This piece joins a 23 kg servo motor to its machine and holds the front bearing and shaft seal. Measure from the mounting face. The machine has a 110 mm register more than 3.5 mm deep, and uses four 11 mm holes on a 165 mm circle or M8 threads on a 130 mm circle. Behind, at 16 mm, comes a housing with a 126 mm bore 7.5 mm deep, eight M6 threads at 35 and 61 mm from the two centre lines, and a 3 mm dowel at (54, 40.5), right and up as seen from behind, standing out 3 mm. A 122 x 2 mm O-ring seals against the bore. The seal is 52 x 7 mm and starts at 3 mm. The bearing is 62 x 16 mm and starts at 15 mm; a plate with four M4 screws on a 74 mm circle holds it from behind. A shaft circlip 39 mm across goes in from the front. The bearing carries 1210 N radially and 400 N axially, among coolant and oil at about 90 °C. We need 2,000 a year.

Two coaxial seats, a register and a spigot in one piece suit a gravity die casting in A356, turned from both sides. The plate is 140 mm square and parts at mid-thickness, with 3° of draft on the rim.

The M6 heads sink into 9 mm counterbores, 3 mm below the face, which leaves 7 mm of metal under them. A front recess and a rear pocket leave a 7 mm web. Six 5 mm ribs tie the bearing hub to the spigot.

The spigot is 125.92 mm across, for 0.08 mm of play, and carries an O-ring groove. The 46 mm throat between seal and bearing lets the circlip through. A 55 mm relief keeps the shoulder on the bearing's outer ring only. The hub ends at 30.85 mm, so the ring stands 0.15 mm proud and the plate behind clamps it. That matters hot, when the aluminium seat outgrows the ring by about 0.04 mm.

CAD program (FreeCAD, mm):

```python
"""Front flange."""

import math
import FreeCAD as App
import Part
from FreeCAD import Vector

LEAD_IN = 0.5
CAST_STOCK = 1.5
CAST_DRAFT = 2
CAST_R = 1.5
CLEARANCE = {3: 3.4, 4: 4.5, 5: 5.5, 6: 6.6}  # ISO 273, medium
PITCH = {3: 0.5, 4: 0.7, 5: 0.8, 6: 1, 8: 1.25}
DRILL_POINT = 140
FLANGE_W, FLANGE_T, FLANGE_R, FLANGE_PARTING, RIM_DRAFT = 140, 16, 13, 8, 3
PILOT_D, PILOT_H = 110, 3.5
MOUNT_CIRCLE, MOUNT_D = 165, 11
JACK_CIRCLE, JACK_THREAD, JACK_DEPTH = 130, 8, 10
RECESS_D, RECESS_FLOOR_D, RECESS_AT = 104, 101, 7
LEDGE_D, LEDGE_AT, LEDGE_FROM, LEDGE_ARC = 97, -1, 255, 100
NOSE_D, NOSE_ROOT_D, NOSE_AT = 58, 61, 3
FIXTURE_CIRCLE, FIXTURE_D, FIXTURE_DEPTH, FIXTURE_ANGLE = 68, 5, 5, 60
TIE_THREAD = 6
TIE_NEAR = 35
TIE_FAR = 61
TIE_SINK_D, TIE_SINK = 14, 9
FRONT_HUB_D, FRONT_POCKET_AT, FRONT_RIBS, RIB_T = 86, 14, 6, 5
THROAT_D, RELIEF_D, RELIEF = 46, 55, 1
SPIGOT_D, SPIGOT_L, SPIGOT_BORE, SPIGOT_PLAY = 126, 7, 114, 0.08
GROOVE_W = 2.8
GROOVE_DEPTH = 1.5
GROOVE_LAND = 2
DOWEL_L = 8
DOWEL_IN = 5
DOWEL_SLIP = 3.1
DOWEL_XY = (54, 40.5)
SEAL_OD = 52
SEAL_W = 7
SEAL_ROOM = 0.5
FRONT_BEARING, FRONT_BEARING_AT = (30, 62, 16, 11.1), 15  # 6206 of the high-capacity series: bore, outside, width, ball
KEEPER_CIRCLE = 74
KEEPER_THREAD = 4
KEEPER_DEPTH = 10.5
KEEPER_NIP = 0.15  # the outer ring stands this proud of the hub, so the keeper clamps it

ORIGIN, X_AXIS, Z_AXIS = Vector(0, 0, 0), Vector(1, 0, 0), Vector(0, 0, 1)


def tan(degrees):
    return math.tan(math.radians(degrees))


def polar(radius, degrees):
    return radius * math.cos(math.radians(degrees)), radius * math.sin(math.radians(degrees))


def ring_of(circle, count, start=0):
    return [polar(circle / 2, start + 360 * k / count) for k in range(count)]


def quarter_turns(points):
    """The points, and their copies turned by 90, 180 and 270 degrees."""
    turns = [list(points)]
    for _ in range(3):
        turns.append([(-y, x, *rest) for x, y, *rest in turns[-1]])
    return [p for turn in turns for p in turn]


def bend(before, corner, after, radius):
    """Where an arc of that radius leaves the line into a corner, its middle, and where it joins the line out."""
    into, out = (before - corner).normalize(), (after - corner).normalize()
    half = into.getAngle(out) / 2
    middle = (into + out).normalize()
    reach = radius / math.tan(half)
    return corner + into * reach, corner + middle * (radius / math.sin(half) - radius), corner + out * reach


def rounded_corners(corners):
    """For each corner of a closed outline: its point, or the three points of its arc."""
    points = [Vector(c[0], c[1], 0) for c in corners]
    return [bend(points[k - 1], points[k], points[(k + 1) % len(points)], c[2]) if len(c) == 3 else (points[k],) for k, c in enumerate(corners)]


def outline(corners):
    """A closed wire in XY through corners (x, y) or (x, y, radius)."""
    runs = rounded_corners(corners)
    edges = []
    for k, run in enumerate(runs):
        edges.append(Part.makeLine(runs[k - 1][-1], run[0]))
        if len(run) == 3:
            edges.append(Part.Arc(*run).toShape())
    return Part.Wire(edges)


def half_section(corners):
    """A face of (radius, z) corners, to be revolved about z."""
    return Part.Face(outline(corners).rotated(ORIGIN, X_AXIS, 90))


def turned(corners):
    """The solid of a half section revolved about z."""
    return half_section(corners).revolve(ORIGIN, Z_AXIS, 360)


def bored(wall):
    """The solid that fills the room inside a wall of (radius, z) corners."""
    return turned([(0, wall[0][1]), *wall, (0, wall[-1][1])])


def drill_depth(thread, depth):
    return depth + 2 * PITCH[thread]


def blind_hole(d, depth, thread=0, thread_depth=0):
    """A drilled hole with its point, from z = 0 downward; with a thread, tapped to thread_depth."""
    mouth = [(thread / 2, 0), (thread / 2, -thread_depth), (d / 2, -thread_depth)] if thread else [(d / 2, 0)]
    return turned([(0, 0), *mouth, (d / 2, -depth), (0, -depth - d / 2 / tan(DRILL_POINT / 2))])


def tapped_hole(thread, depth):
    return blind_hole(thread - PITCH[thread], drill_depth(thread, depth), thread, depth)


def from_below(hole, points, z):
    return from_above(hole.rotated(ORIGIN, X_AXIS, 180), points, z)


def from_above(hole, points, z):
    return [hole.translated(Vector(x, y, z)) for x, y in points]


TIE_HOLES = quarter_turns([(TIE_FAR, TIE_NEAR), (TIE_NEAR, TIE_FAR)])
MOUNT_HOLES, JACK_HOLES = ring_of(MOUNT_CIRCLE, 4, 45), ring_of(JACK_CIRCLE, 4, 45)
FIXTURE_HOLES, KEEPER_HOLES = ring_of(FIXTURE_CIRCLE, 3, FIXTURE_ANGLE), ring_of(KEEPER_CIRCLE, 4, 45)
DOWEL_OUT = DOWEL_L - DOWEL_IN
KEEPER_AT = FRONT_BEARING_AT + FRONT_BEARING[2]
FRONT_HUB_AT = KEEPER_AT - KEEPER_NIP
SPIGOT_R = (SPIGOT_D - SPIGOT_PLAY) / 2
GROOVE_R = SPIGOT_D / 2 - GROOVE_DEPTH
FAR = 120  # beyond the piece's outline


def spigot_wall(face, way):
    """The turned spigot on a joint face, from its end to the face; way is +1 if it points to +z."""
    end = face + way * SPIGOT_L
    return [(SPIGOT_R - LEAD_IN, end), (SPIGOT_R, end - way * LEAD_IN), (SPIGOT_R, face)]


def spigot_groove(face, way):
    near, far = face + way * GROOVE_LAND, face + way * (GROOVE_LAND + GROOVE_W)
    return [(GROOVE_R, near), (SPIGOT_D / 2, near), (SPIGOT_D / 2, far), (GROOVE_R, far)]


SEAL_SEAT = [(SEAL_OD / 2 + LEAD_IN / 2, NOSE_AT), (SEAL_OD / 2, NOSE_AT + 2 * LEAD_IN), (SEAL_OD / 2, NOSE_AT + SEAL_W + SEAL_ROOM), (THROAT_D / 2, NOSE_AT + SEAL_W + SEAL_ROOM)]
FRONT_SEAT = [(FRONT_BEARING[1] / 2 + LEAD_IN, FRONT_HUB_AT), (FRONT_BEARING[1] / 2, FRONT_HUB_AT - LEAD_IN), (FRONT_BEARING[1] / 2, FRONT_BEARING_AT),
              (RELIEF_D / 2, FRONT_BEARING_AT), (RELIEF_D / 2, FRONT_BEARING_AT - RELIEF), (THROAT_D / 2, FRONT_BEARING_AT - RELIEF)]
PILOT_WALL = [(PILOT_D / 2 - LEAD_IN, -PILOT_H), (PILOT_D / 2, LEAD_IN - PILOT_H), (PILOT_D / 2, 0)]


def plate_outline(z):
    """The rim of the cast plate at height z, drafted both ways from the parting plane."""
    inset = abs(z - FLANGE_PARTING) * tan(RIM_DRAFT)
    half, radius = FLANGE_W / 2 - inset, FLANGE_R - inset
    return outline(quarter_turns([(half, half, radius)])).translated(Vector(0, 0, z))


def pocket_ribs():
    """The drafted ribs across the pocket, rooted in its floor and walls."""
    height = FLANGE_T + SPIGOT_L - FRONT_POCKET_AT - 1
    inset = height * tan(2 * CAST_DRAFT)
    x, y = ((SPIGOT_BORE - FRONT_HUB_D) / 2 + RIB_T) / 2, RIB_T / 2
    rib = Part.makeWedge(-x, 0, -y, inset - y, inset - x, x, height, y, y - inset, x - inset)
    rib = rib.rotated(ORIGIN, X_AXIS, 90).translated(Vector((FRONT_HUB_D + SPIGOT_BORE) / 4, 0, FRONT_POCKET_AT - 1))
    return [rib.rotated(ORIGIN, Z_AXIS, 360 * k / FRONT_RIBS) for k in range(FRONT_RIBS)]


def is_rib_root(edge):
    """Whether an edge is where a rib meets the floor or a wall of the pocket."""
    middle = edge.valueAt((edge.FirstParameter + edge.LastParameter) / 2)
    radius, angle = math.hypot(middle.x, middle.y), math.atan2(middle.y, middle.x)
    step = 2 * math.pi / FRONT_RIBS
    across = abs(radius * math.sin(angle - step * round(angle / step)))
    rib_top = FLANGE_T + SPIGOT_L - 2
    if not FRONT_HUB_D / 2 < radius < SPIGOT_BORE / 2 + LEAD_IN or across > RIB_T / 2:
        return False
    if not FRONT_POCKET_AT - 0.1 < middle.z < rib_top + 0.1:
        return False
    # the long edges along the top of a rib stay sharp
    return middle.z < rib_top - 0.1 or abs(radius - (FRONT_HUB_D + SPIGOT_BORE) / 4) > RIB_T


def flange_casting():
    """The front flange as it leaves the die."""
    s, lean = CAST_STOCK, LEAD_IN
    front, back, spigot_end, hub_end = -s, FLANGE_T + s, FLANGE_T + SPIGOT_L + s, FRONT_HUB_AT + s
    seat, throat, skirt = FRONT_BEARING[1] / 2 - s, THROAT_D / 2 - s, SPIGOT_D / 2 + 3 * s
    upper = Part.makeLoft([plate_outline(FLANGE_PARTING), plate_outline(back)], True, True)
    lower = Part.makeLoft([plate_outline(FLANGE_PARTING), plate_outline(front)], True, True)
    body = bored([(PILOT_D / 2 + s, -PILOT_H - s), (PILOT_D / 2 + s + lean, front, CAST_R), (skirt, front), (skirt, back), (SPIGOT_D / 2 + s + lean, back, CAST_R),
                  (SPIGOT_D / 2 + s, spigot_end), (FRONT_HUB_D / 2 + lean, spigot_end), (FRONT_HUB_D / 2, hub_end)])
    casting = upper.fuse(lower).removeSplitter().fuse(body).removeSplitter()
    # dished recess round the seal nose, and the cored seats of seal and bearing
    casting = casting.cut(bored([(RECESS_D / 2, -PILOT_H - s), (RECESS_FLOOR_D / 2, RECESS_AT, 2.5), (NOSE_ROOT_D / 2, RECESS_AT, CAST_R), (NOSE_D / 2, NOSE_AT, 1), (SEAL_OD / 2 - s, NOSE_AT),
                                 (throat, FLANGE_PARTING), (throat + lean, FRONT_BEARING_AT + s), (seat - lean * 2, FRONT_BEARING_AT + s, 2), (seat, hub_end)]))
    ledge = half_section([(LEDGE_D / 2 + 1, LEDGE_AT, 1), (RECESS_D / 2 + 1, LEDGE_AT), (RECESS_D / 2 + 1, RECESS_AT + 1), (LEDGE_D / 2, RECESS_AT + 1)])
    ledge = ledge.rotated(ORIGIN, Z_AXIS, LEDGE_FROM - 5).revolve(ORIGIN, Z_AXIS, LEDGE_ARC + 10)
    for angle, side in ((LEDGE_FROM, 1), (LEDGE_FROM + LEDGE_ARC, -1)):  # drafted ends
        keep = Part.makeBox(4 * FAR, 4 * FAR, 2 * FAR, Vector(-2 * FAR, -2 * FAR, 0))
        normal = Vector(*polar(1, angle + 90 * side), tan(5 * CAST_DRAFT))
        keep.Placement = App.Placement(Vector(0, 0, RECESS_AT + 1), App.Rotation(Z_AXIS, normal))
        ledge = ledge.common(keep)
    casting = casting.fuse(ledge).removeSplitter()
    # ribbed pocket behind the plate
    casting = casting.cut(turned([(FRONT_HUB_D / 2 + lean, spigot_end), (FRONT_HUB_D / 2 + 2 * lean, FRONT_POCKET_AT, 3), (SPIGOT_BORE / 2 - lean, FRONT_POCKET_AT, 3), (SPIGOT_BORE / 2, spigot_end)]))
    casting = casting.multiFuse(pocket_ribs()).removeSplitter()
    return casting.makeFillet(CAST_R, [e for e in casting.Edges if is_rib_root(e)])


spigot_end = FLANGE_T + SPIGOT_L
flange = flange_casting()
# turned: pilot and face, spigot and joint face, hub face, seal and bearing seats
flange = flange.cut(turned([(0, -FAR), (0, -PILOT_H), *PILOT_WALL, (FAR, 0), (FAR, -FAR)]))
flange = flange.cut(turned([(0, FAR), (0, FRONT_HUB_AT), (SPIGOT_BORE / 2 - 2, FRONT_HUB_AT), (SPIGOT_BORE / 2 - 2, spigot_end), *spigot_wall(FLANGE_T, 1), (FAR, FLANGE_T), (FAR, FAR)]))
flange = flange.cut(turned(spigot_groove(FLANGE_T, 1)))
flange = flange.cut(bored(SEAL_SEAT + FRONT_SEAT[::-1]))

holes = [Part.makeCylinder(MOUNT_D / 2, FAR, Vector(x, y, 0)) for x, y in MOUNT_HOLES]
for x, y in TIE_HOLES:
    holes.append(Part.makeCylinder(CLEARANCE[TIE_THREAD] / 2, FAR, Vector(x, y, 0)))
    holes.append(Part.makeCylinder(TIE_SINK_D / 2, TIE_SINK, Vector(x, y, 0)))
holes += from_below(tapped_hole(JACK_THREAD, JACK_DEPTH), JACK_HOLES, 0)
holes += from_below(blind_hole(FIXTURE_D, FIXTURE_DEPTH), FIXTURE_HOLES, RECESS_AT)
holes += from_above(tapped_hole(KEEPER_THREAD, KEEPER_DEPTH), KEEPER_HOLES, FRONT_HUB_AT)
holes += from_above(blind_hole(DOWEL_SLIP, DOWEL_OUT + 1), [DOWEL_XY], FLANGE_T)
for hole in holes:
    flange = flange.cut(hole)

result = flange.removeSplitter()
Part.show(result)
```
